- Rotor and output shaft of a 200 W servo motor. z = 0 is the mounting face, +z points out.
- Output: 14 h6 to z 30, key 5 × 5 × 20 centred at 17.5. Pulleys are drawn on by an M5 screw and must stop clear of a pilot that ends at z 3.
- Front bearing: bore 15, z 0 to −11, inner ring 21.4 mm outside, held both ways. Rear bearing: bore 12, z −51 to −59, ring 17.1 mm outside.
- Two rotor cores, bore 16, fill z −17 to −47 and share a key 3 × 3 × 25.
- An encoder hub, bore 8, sits on the rear end at z −77.5. It is drawn up by an M3 screw, and its angle to the rotor's key must be repeatable, by a second M3 screw from the side at z −74.5.
- Loads: 196 N sideways at z 17.5, 69 N thrust, 1.9 N m, 4,500 rpm.
- 20,000 a year.

The order of assembly sets the steps. A 20 mm collar between z −11 and −17 is the largest diameter, and everything slides on from its own end: the front bearing from the output side, and cores, rear bearing and hub from the rear. The collar stops both the front bearing and the cores.

Strength is no problem. At the front bearing's middle the moment is 196 N × 23 mm, which gives 14 MPa in 15 mm of C45. The shaft is turned from bar and its seats are ground between centres. The countersinks in both ends are 60° to suit: in a 90° one, a 60° centre would bear only on the edge of the thread. Their mouths of 6 mm and 4 mm leave each centre a seat 1 mm wide outside the thread. The bearing seats are 0.01 mm over size for a tight fit.

A groove of 14.3 mm holds a retaining ring ahead of the front bearing. The 15 mm diameter runs on to z 4.5, so a pulley stops there, 1.5 mm clear of the pilot.

Both keyways and a flat on the 8 mm end lie in one line and are milled in one holding. The hub's side screw on that flat repeats the encoder's angle. Tapped holes in the ends take the M5 and M3 screws.

The model, in CadQuery:

```python
"""Shaft."""

import math
import cadquery as cq

HOUSING_L = 48.5
BRACKET_L = 14.5
PLATE_T = 5
BRACKET_AT = -HOUSING_L
PLATE_AT = BRACKET_AT - BRACKET_L
COVER_AT = PLATE_AT - PLATE_T
LEAD_IN = 0.4
PILOT_H = 3
SHAFT_D, SHAFT_L = 13.995, 30
HUB_STOP, HUB_STOP_EDGE = PILOT_H + 1.5, 0.2  # a pulley stops on this shoulder, clear of the pilot
END_TAP, END_THREAD, END_DRILL, END_CENTRE = 5, 12.5, 15, 6  # M5, for a draw bolt; the last is its countersink's mouth
CENTRE_DEPTH = 1 / math.tan(math.radians(30))  # for each mm of the mouth's radius: 60 degree countersinks, to grind between centres
KEY_W, KEY_L, KEY_DEPTH, KEY_AT = 5, 20, 3, 17.5
KEY_TIGHT, KEY_END_PLAY = 0.03, 0.2  # P9
FRONT_BORE = 15
FRONT_W = 11
REAR_BORE = 12
REAR_W = 8
SHAFT_GROOVE_D, SHAFT_GROOVE_W, SHAFT_CLIP_T = 14.3, 1.1, 1  # DIN 471
SHAFT_GROOVE_AT = SHAFT_CLIP_T - SHAFT_GROOVE_W
REAR_AT = -51  # front face of the rear bearing
STACK_AT = -17  # front face of the rotor cores, against the collar
CORE_L = 15
CORE_BORE = 16
COLLAR_D, SPACER_D, STUB_D = 20, 15, 8  # collar and spacer are the bearings' shoulders
CORE_SEAT_D = CORE_BORE - 0.02  # the cores are keyed and bonded
CORE_KEY_W = 3
CORE_KEY_L = 25
CORE_KEY_DEPTH = 1.8
CORE_KEY_AT = STACK_AT - CORE_L
FRONT_JOURNAL, REAR_JOURNAL = FRONT_BORE + 0.01, REAR_BORE + 0.01  # m5, for bearings with C3 clearance
STUB_AT = REAR_AT - REAR_W - 0.7
STUB_FLAT, STUB_FLAT_L = 3.5, 6  # in line with the keys, it sets the encoder hub's angle to the cores
STUB_END = 9.5
HUB_THREAD, HUB_DRILL = 8, 10.5


def turned(*points):
    """The solid of revolution about z of an outline of (r, z)."""
    return cq.Workplane("XZ").polyline(points).close().revolve(360, (0, 0, 0), (0, 1, 0))


def tapped(d, pitch, thread, drilled):
    """A blind tapped hole from z = 0 downward."""
    r = (d - pitch) / 2
    return turned((0, 0), (d / 2, 0), (d / 2, -thread), (r, -thread), (r, -drilled), (0, -drilled - r * math.tan(math.radians(20))))


SHAFT_END = COVER_AT - STUB_END
CORE_END = STACK_AT - 2 * CORE_L
STUB_JOURNAL = STUB_D - 0.01  # g5 in H6
SHAFT_STEPS = [(SHAFT_D, SHAFT_L, HUB_STOP), (FRONT_JOURNAL, HUB_STOP, -FRONT_W), (COLLAR_D, -FRONT_W, STACK_AT), (CORE_SEAT_D, STACK_AT, CORE_END),
               (SPACER_D, CORE_END, REAR_AT), (REAR_JOURNAL, REAR_AT, STUB_AT), (STUB_JOURNAL, STUB_AT, SHAFT_END)]
OUTPUT_KEY = (KEY_W, KEY_L, SHAFT_D / 2 - KEY_DEPTH, KEY_AT)
CORE_KEY = (CORE_KEY_W, CORE_KEY_L, CORE_SEAT_D / 2 - CORE_KEY_DEPTH, CORE_KEY_AT)


def key_seat(width, length, floor, middle):
    return (
        cq.Workplane(cq.Plane((0, floor, middle), (0, 0, 1), (0, 1, 0)))
        .slot2D(length + KEY_END_PLAY, width - KEY_TIGHT)
        .extrude(width)
    )


outline = []
for k, (d, front, rear) in enumerate(SHAFT_STEPS):
    c = HUB_STOP_EDGE if front == HUB_STOP else LEAD_IN
    outline += [(d / 2 - c, front), (d / 2, front - c)] if k < 3 else [(d / 2, front)]
    outline += [(d / 2, rear + c), (d / 2 - c, rear)] if k > 1 else [(d / 2, rear)]

groove = (
    cq.Workplane("XY", origin=(0, 0, SHAFT_GROOVE_AT))
    .circle(COLLAR_D / 2)
    .circle(SHAFT_GROOVE_D / 2)
    .extrude(SHAFT_GROOVE_W)
)
stub_flat = cq.Workplane("XY", origin=(0, STUB_FLAT, SHAFT_END)).box(STUB_D, STUB_D, STUB_FLAT_L, centered=(True, False, False))
hub_tap = tapped(3, 0.5, HUB_THREAD, HUB_DRILL).rotate((0, 0, 0), (1, 0, 0), 180).translate((0, 0, SHAFT_END))
hub_centre = turned((0, SHAFT_END), (2, SHAFT_END), (0, SHAFT_END + 2 * CENTRE_DEPTH))

result = (
    turned((0, SHAFT_L - END_CENTRE / 2 * CENTRE_DEPTH), (END_CENTRE / 2, SHAFT_L), *outline, (0, SHAFT_END))
    .cut(tapped(END_TAP, 0.8, END_THREAD, END_DRILL).translate((0, 0, SHAFT_L)))
    .cut(groove)
    .cut(key_seat(*OUTPUT_KEY))
    .cut(key_seat(*CORE_KEY))
    .cut(stub_flat)
    .cut(hub_tap)
    .cut(hub_centre)
)
```
